We need a cover for the control box that stands between the legs of a motion platform. Fifty a year.

All heights count from the base plate. The box is an open six-sided tray, 300 mm across flats, one flat to the front, with all the wiring fixed to it. On the walls at 60°, 180° and 300° from the front, a tab leaves the rim at 134 mm and rises inward at 40°. The rear tab stands in the middle of its wall, the other two 38 mm forward of the middle of theirs. Each has an M4 thread, 10 mm up the slope from the end of its bend.

The highest part inside is a circuit board, 90 × 120 mm, at 166 mm; allow 10 mm above it for plugs. Its lights must be visible and its pins reachable through an opening, closed by a separate lid with six M4 screws on a 172 mm circle.

For service the cover is lifted a little and drawn out forward between two legs, about 380 mm apart. It must be earthed. The tray is welded, so expect its size to vary.

Two welded boxes never match closely, so the skirt doesn't locate the hood. It is 308 mm across flats in 1.5 mm steel, which leaves 2.5 mm of play a side. The slopes do the locating: at 40° they sit on the three tabs and centre themselves, and slots of 7.5 × 5.5 mm let the screws follow.

The skirt reaches down to 118 mm, 16 mm below the tray's rim. Lifted by 62 mm, it passes 14 mm over the board, and across its corners the hood is about 356 mm, so it goes out between the legs.

The top lies 188 mm up and leaves 20 mm over the board. Its six-sided opening is 140 mm across flats.

One laser-cut blank makes it all: the top and six leaves, each bent twice and welded along the seams, then powder coated. A stud in one slope takes the earth lead, on bare metal.

The part in build123d (millimetres):

```python
"""Hood. One blank: the top, and six leaves that are folded twice, TIG welded along their seams and dressed. z = 0 is the base plate. The beads aren't drawn"""

import math
from build123d import *

BASE_T = 10
SHEET_T, BEND_R, SEAM = 1.5, 1.5, 0.3
TRAY_AF = 300
HOOD_PLAY, SKIRT_Z = 2.5, 118  # the hood's skirt laps over the tray without touching it; the play takes two welded sizes and their coats
TABS = {60: -38, 180: 0, 300: 38}
TAB_SCREW = 10
HOOD_SLOT = (7.5, 5.5)  # for each tab's screw, up the slope
HOOD_AF = TRAY_AF + 2 * (HOOD_PLAY + SHEET_T)
HOOD_EAVES, HOOD_TOP_AF, HOOD_SLOPE = 134, 180, 40
HOOD_H = HOOD_EAVES + (HOOD_AF - HOOD_TOP_AF) / 2 * math.tan(math.radians(HOOD_SLOPE))
HOOD_OPENING, HOOD_OPENING_R = 140, 20
LID_PCD = 172
HOOD_EARTH_AT = (30, -35)
CLINCH = {3: (4.2, 6.3, 1.5), 4: (5.4, 7.9, 2)}  # shank, body, height


def around(r, angle, z=0):
    return Vector(r * math.sin(math.radians(angle)), -r * math.cos(math.radians(angle)), z)


def ring(pcd, count, start=0):
    return [(pcd / 2 * math.cos(a), pcd / 2 * math.sin(a)) for a in (math.radians(start + k * 360 / count) for k in range(count))]


WALL = {a: Plane(around(TRAY_AF / 2, a, BASE_T), x_dir=around(1, a + 90), z_dir=around(1, a)) for a in range(0, 360, 60)}  # z points out of the box


def hexagon(af, corner):
    with BuildSketch() as outline:
        RegularPolygon(af / 2, 6, major_radius=False)
        fillet(outline.vertices(), corner)
    return outline.sketch


OUTER_R = BEND_R + SHEET_T
TOP_EDGE_AT = HOOD_TOP_AF / 2 - OUTER_R * math.tan(math.radians(HOOD_SLOPE / 2))  # where the flat top ends
WALL_H = HOOD_EAVES - OUTER_R * math.tan(math.radians(45 - HOOD_SLOPE / 2))  # where the flat wall ends
ROOF_L = (HOOD_AF / 2 - OUTER_R - TOP_EDGE_AT) / math.cos(math.radians(HOOD_SLOPE))
ROOF_HALF = (TOP_EDGE_AT * math.tan(math.pi / 6) - SEAM, (HOOD_AF / 2 - OUTER_R + BEND_R * math.sin(math.radians(HOOD_SLOPE))) * math.tan(math.pi / 6))  # half widths, top and eaves
TAB_UP = (HOOD_PLAY + SHEET_T - SHEET_T * math.sin(math.radians(HOOD_SLOPE))) / math.cos(math.radians(HOOD_SLOPE))  # how far up the hood's slope a tab begins to bear
HOOD_SCREW = TAB_UP + TAB_SCREW - ROOF_L  # on the slope


def leaves(r, half):
    """Corners of the flat middle from which six leaves are folded."""
    return [tuple(around(r, a) + around(side * half, a + 90))[:2] for a in WALL for side in (-1, 1)]


def roof(angle):
    """The inside of one slope of the hood: y runs up to the top, and z outward."""
    normal = around(math.sin(math.radians(HOOD_SLOPE)), angle, math.cos(math.radians(HOOD_SLOPE)))
    return Plane(around(TOP_EDGE_AT, angle, HOOD_H - OUTER_R) + normal * BEND_R, x_dir=around(1, angle + 90), z_dir=normal)


def bend_section(centre, start, angle):
    """The section of a bend, in a plane across it."""
    at = lambda r, a: (centre[0] + r * math.cos(math.radians(a)), centre[1] + r * math.sin(math.radians(a)))
    with BuildSketch() as section:
        with BuildLine():
            for r in (BEND_R, OUTER_R):
                ThreePointArc(at(r, start), at(r, start + angle / 2), at(r, start + angle))
            for a in (start, start + angle):
                Line(at(BEND_R, a), at(OUTER_R, a))
        make_face()
    return section.sketch


with BuildPart() as hood:
    with BuildSketch(Plane.XY.offset(HOOD_H)):
        Polygon(*leaves(TOP_EDGE_AT, ROOF_HALF[0]), align=None)
        add(hexagon(HOOD_OPENING, HOOD_OPENING_R), mode=Mode.SUBTRACT)
        with Locations(*ring(LID_PCD, 6)):
            Circle(CLINCH[4][0] / 2, mode=Mode.SUBTRACT)
    extrude(amount=-SHEET_T)
    for a in WALL:
        out, along = around(1, a), around(1, a + 90)
        across = Plane((0, 0, 0), x_dir=out, z_dir=-along)
        extrude(across * bend_section((TOP_EDGE_AT, HOOD_H - OUTER_R), 90, -HOOD_SLOPE), amount=ROOF_HALF[0], both=True)
        with BuildSketch(roof(a)):
            Polygon((-ROOF_HALF[1], -ROOF_L), (ROOF_HALF[1], -ROOF_L), (ROOF_HALF[0], 0), (-ROOF_HALF[0], 0), align=None)
            if a == 240:
                with Locations(HOOD_EARTH_AT):
                    Circle(4 / 2, mode=Mode.SUBTRACT)
            if a in TABS:
                with Locations((TABS[a], HOOD_SCREW)):
                    SlotOverall(*HOOD_SLOT, rotation=90, mode=Mode.SUBTRACT)
        extrude(amount=SHEET_T)
        extrude(across * bend_section((HOOD_AF / 2 - OUTER_R, WALL_H), 0, 90 - HOOD_SLOPE), amount=ROOF_HALF[1], both=True)
        with BuildSketch(Plane(out * (HOOD_AF / 2), x_dir=along, z_dir=out)):
            with Locations((0, SKIRT_Z)):
                Rectangle(2 * ROOF_HALF[1], WALL_H - SKIRT_Z, align=(Align.CENTER, Align.MIN))
        extrude(amount=-SHEET_T)

result = hood.part
```
